- Lowest plate of a small racing quadcopter. It clamps four arm roots against a deck 5 mm above it and carries the nose.
- Datum: craft's centre, nose toward -y, sizes in mm.
- Arm screws, M3 from below: (±19, ±33.5) and (±10.5, ±39.5). Nose posts, M3: (±15.8, -70.5).
- Two upright camera plates, 2.5 thick, centred on x = ±10.75. Their tabs, 5 long, enter at y = -76 and -57.
- A receiver, 12 wide and 18 long, lies on top at (0, -60). A 2.5 wide tie at y = -57 must hold it.
- Four screw heads in the deck above, at (±15.25, ±15.25), need a 2 mm key from below.
- The ground is 5 below the upper face. Screw heads 1.65 high hang underneath.
- Motors sit at (±87, ±71.3): 16 N of lift each, 100 N in a knock.
- Outdoors, dry. 1,000 a year.

Ground and screw heads leave 3.35 mm for this plate. I take 2.5 mm, so the heads clear the ground by 0.85 mm.

It is routed from phenolic laminate sheet, which gives the outline and every opening without a mould. Plate and deck work as a pair about 7.5 mm apart. A 100 N knock on one motor makes 100 x 87 / 7.5 = 1,160 N in each. Between y = -45 and 45 the centreline has 70 mm of solid width, so that is about 7 MPa.

The waist is weaker. At y = ±14 the windows and key holes leave 18 mm of solid width. With the rear arms held, a knock on a front motor makes 100 x 71.3 / 7.5 = 950 N in each plate there, or 21 MPa. Nothing joins plate and deck between the front and rear arm roots, so each also bends under half the knock: 50 x 14 = 700 N mm, or 37 MPa more. That makes 58 MPa, where phenolic laminate breaks at about 100 MPa in bending. The knock twists the waist too, which I have not summed. So before the windows are settled, a frame held by its rear arms must take 100 N on one front motor.

Two of the windows flank a 4 mm web in the nose, and the receiver's tie goes round that web. The tab slots are 2.8 mm wide, with round ends that stand clear of the tabs' square corners. Holes of 4.2 mm let the key through to the deck's screws. The outline widens at the outer arm screws and narrows between them.

CAD program (FreeCAD, mm):

```python
"""Bottom plate."""

import math
import FreeCAD as App
import Part
from FreeCAD import Vector

PLATE_T = 2.5
M3_CLEAR = 3.2
NOSE_POST = (15.8, -70.5)
MID_POST = (10.5, 39.5)
ARM_BOLT = (19, 33.5)
STACK = 30.5  # standard stack pattern, M3
LOWER_WAIST = [(24, -37, 4), (24, -30, 4), (19.5, -22, 6), (19.5, 22, 6), (24, 30, 4), (24, 37, 4)]
BOTTOM_EDGE = [(5.5, -83, 1.5), (6.5, -89, 2), (13, -88, 5), (20, -77, 9), (20, -66, 6), (16.5, -61, 6), (16.5, -43, 4), *LOWER_WAIST, (14.5, 45, 3)]
BOTTOM_WINDOWS = [[(2, -62, 1.5), (7.5, -62, 1.5), (7.5, -48, 1.5), (2, -48, 1.5)], [(4, 0, 1.5), (14.5, -9.5, 1.5), (14.5, 9.5, 1.5)]]
LOWER_MIDDLE_WINDOWS = [[(0, s * 4, 1.5), (s * 9.5, s * 14.5, 1.5), (-s * 9.5, s * 14.5, 1.5)] for s in (1, -1)]
KEY_HOLE = 4.2  # lets a key reach the stack screws
CAMERA_W = 19
TAB_L, TAB_PLAY = 5, 0.15
BOTTOM_TABS = [-76, -57]
CHEEK_X = (CAMERA_W + PLATE_T) / 2


def both_sides(x, y):
    return [(x, y), (-x, y)]


def four_corners(x, y):
    return [(x, y), (-x, y), (-x, -y), (x, -y)]


def mirrored(corners):
    return [(-x, y, r) for x, y, r in reversed(corners)]


def rounded(corners):
    """A face through corners (x, y, radius)."""
    arcs = []
    for before, (x, y, r), after in zip(corners[-1:] + corners[:-1], corners, corners[1:] + corners[:1]):
        corner = Vector(x, y, 0)
        to_before = (Vector(before[0], before[1], 0) - corner).normalize()
        to_after = (Vector(after[0], after[1], 0) - corner).normalize()
        inward = (to_before + to_after).normalize()
        half = to_before.getAngle(to_after) / 2
        setback = r / math.tan(half)
        arcs.append((corner + to_before * setback, corner + inward * (r / math.sin(half) - r), corner + to_after * setback))
    edges = []
    for arc, following in zip(arcs, arcs[1:] + arcs[:1]):
        edges.append(Part.Arc(*arc).toShape())
        edges.append(Part.LineSegment(arc[2], following[0]).toShape())
    return Part.Face(Part.Wire(edges))


def tab_slot():
    """The slot for a camera plate's tab; its round ends stand off the tab's corners as far as its sides do."""
    r = PLATE_T / 2 + TAB_PLAY
    h = TAB_L / 2 + TAB_PLAY - math.sqrt(r ** 2 - (PLATE_T / 2) ** 2)
    return Part.Face(Part.Wire([
        Part.LineSegment(Vector(r, -h, 0), Vector(r, h, 0)).toShape(),
        Part.Arc(Vector(r, h, 0), Vector(0, h + r, 0), Vector(-r, h, 0)).toShape(),
        Part.LineSegment(Vector(-r, h, 0), Vector(-r, -h, 0)).toShape(),
        Part.Arc(Vector(-r, -h, 0), Vector(0, -h - r, 0), Vector(r, -h, 0)).toShape(),
    ]))


up = Vector(0, 0, PLATE_T)
plate = rounded(BOTTOM_EDGE + mirrored(BOTTOM_EDGE)).extrude(up)

cuts = []
for window in BOTTOM_WINDOWS + [mirrored(w) for w in BOTTOM_WINDOWS] + LOWER_MIDDLE_WINDOWS:
    cuts.append(rounded(window).extrude(up))
for x, y in [p for y in BOTTOM_TABS for p in both_sides(CHEEK_X, y)]:
    cuts.append(tab_slot().extrude(up).translated(Vector(x, y, 0)))
for x, y in four_corners(*ARM_BOLT) + four_corners(*MID_POST) + both_sides(*NOSE_POST):
    cuts.append(Part.makeCylinder(M3_CLEAR / 2, PLATE_T, Vector(x, y, 0)))
for x, y in four_corners(STACK / 2, STACK / 2):
    cuts.append(Part.makeCylinder(KEY_HOLE / 2, PLATE_T, Vector(x, y, 0)))

result = plate.cut(cuts)
Part.show(result)
```
